- Links a swivel castor to the underside of an extruder's cabinet, which is rolled through doorways and into lifts.
- Datum: the castor's swivel axis.
- Above: a sill of 40 mm square tube along the cabinet's edge, 3 to 43 mm outward of the axis. Cross tubes run inward from it, centred over the axis or 28 mm beside it. The cabinet's outside is 45 mm outward and, at the corners, 50 mm toward the end.
- Below: the castor's plate, 100 mm along the sill by 85 across, with four M8 screws at 80 × 60. They reach 11 mm above that plate.
- The wheel touches the floor 26 mm off the axis, in any direction.
- Load: the machine weighs 740 kg on six castors. On an uneven floor three may carry it, which makes 2.4 kN each.
- Wet floors, cleaning water.
- 72 a year, six to a machine.

The castor's plate is wider than the sill, and its axis lies 3 mm inside the sill's edge. The pad has to carry the load back under the tube and give four threads. It is a 304 plate, 100 × 90 × 12, laser-cut, tapped M8 and welded on.

Without help from the cross tubes, and with the wheel swung inward, the load acts 3 + 26 = 29 mm from the sill's edge: 2.4 kN × 29 mm = 70 Nm. Over 100 × 12² / 6 = 2400 mm³ that is 29 MPa.

The screws set the thickness. The outer two lie under the sill, and all four reach 11 mm in. At 12 mm they stop 1 mm short of the tube; in a 10 mm pad they would run against it before they clamped the castor.

The outline covers the castor's whole plate and ends flush with the cabinet's sides.

CAD program (FreeCAD, mm):

```python
"""Castor pad."""

import FreeCAD as App
import Part
from FreeCAD import Vector

CASTOR_PAD = (100, 90)
CASTOR_PAD_T = 12
CASTOR_SCREWS = [(x, y) for x in (-40, 40) for y in (-30, 30)]
CASTOR_PAD_R = 4
M8 = 8

width, height = CASTOR_PAD
pad = Part.makeBox(width, height, CASTOR_PAD_T, Vector(-width / 2, -height / 2, -CASTOR_PAD_T))
corners = [e for e in pad.Edges if abs(e.CenterOfMass.z + CASTOR_PAD_T / 2) < 1e-6]
pad = pad.makeFillet(CASTOR_PAD_R, corners)

holes = [Part.makeCylinder(M8 / 2, CASTOR_PAD_T + 2, Vector(x, y, -CASTOR_PAD_T - 1)) for x, y in CASTOR_SCREWS]

result = pad.cut(holes)
Part.show(result)
```
